Closes the gap between a boat pump's front face and the opening in its cover, around two tube outlets.

Origin: pump axis on the pump's front face; x sideways, y up, z forwards.
- Pump face: 64 mm across, with M4 threads at (±12, −14) and (0, 14).
- Brass connectors at (±12, 14) seal directly on the pump face. Their hexagons are 14 mm across flats and 6 mm high.
- A locking piece, 4 mm thick, with ends of R10.5 around both connectors, lies on this part under the screw at (0, 14). It must grip the hexagons by at least 3 mm.
- Cover opening: round head of R32, legs splayed 3° downwards. The cover's wall lies at z 2.5 to 4.9 at the top and 4.1 to 6.5 at the bottom. The cover lifts off upwards.
- The lid below is at y −40.
- Splashes and salt. No load but the screws.
- Quantity: 5,000 a year.

The part only fills an opening and spaces a locking piece, so a thin moulding will do. Glass-filled nylon bears the screw heads and doesn't corrode.

Its outline repeats the opening at R31.5, leaving 0.5 mm around the head, and ends 0.5 mm above the lid. The splayed legs let the cover rise without catching.

The plate is 2.5 mm thick. The locking piece then starts at z 2.5 and grips 3.5 mm of each hexagon. A thicker plate would take that grip away.

The cover's wall lies further forward than the plate, so a rim 2 mm wide stands out to z 6 and fills most of the wall's depth. The ends of the locking piece fit inside it with about 0.5 mm to spare.

Holes of 17 mm clear the hexagons' corners, which measure 16.2 mm, so the connectors seat on metal. The back is flat and everything draws forwards.

The model, in CadQuery:

```python
"""Faceplate."""

from math import cos, radians, sin, tan
import cadquery as cq

DRAFT = 1
DECK_TOP = 82
AXIS_Z = 122
LEG_SPLAY = 3
M4_CLEAR = 4.5
PORTS = [(-12, 14), (12, 14)]
FACE_SCREWS, RETAINER_SCREW = [(-12, -14), (12, -14)], (0, PORTS[0][1])
FACE_R, FACE_T, FACE_RIM_H, FACE_RIM_W = 31.5, 2.5, 6, 2
FITTING_AF = 14


def slope(height, angle=DRAFT):
    return height * tan(radians(angle))


def arch(z, radius, foot, splay=0):
    """A round-headed outline about the pump's axis, down to the height foot."""
    drop = AXIS_Z - foot
    half = radius / cos(radians(splay)) + slope(drop, splay)
    x, y = radius * cos(radians(splay)), radius * sin(radians(splay))
    return (
        cq.Workplane("XY", origin=(0, 0, z))
        .moveTo(x, y)
        .threePointArc((0, radius), (-x, y))
        .lineTo(-half, -drop)
        .lineTo(half, -drop)
        .close()
    )


plate = arch(0, FACE_R, DECK_TOP + 0.5, LEG_SPLAY).extrude(FACE_RIM_H, taper=DRAFT)
recess = arch(
    FACE_RIM_H, FACE_R - FACE_RIM_W, DECK_TOP + 0.5 + FACE_RIM_W, LEG_SPLAY
).extrude(-(FACE_RIM_H - FACE_T), taper=DRAFT)

result = (
    plate.cut(recess)
    .faces(">Z")
    .workplane(origin=(0, 0, 0))
    .pushPoints(PORTS)
    .hole(FITTING_AF + 2 * 1.5)  # clears the hexagon's corners
    .pushPoints([*FACE_SCREWS, RETAINER_SCREW])
    .hole(M4_CLEAR)
)
```
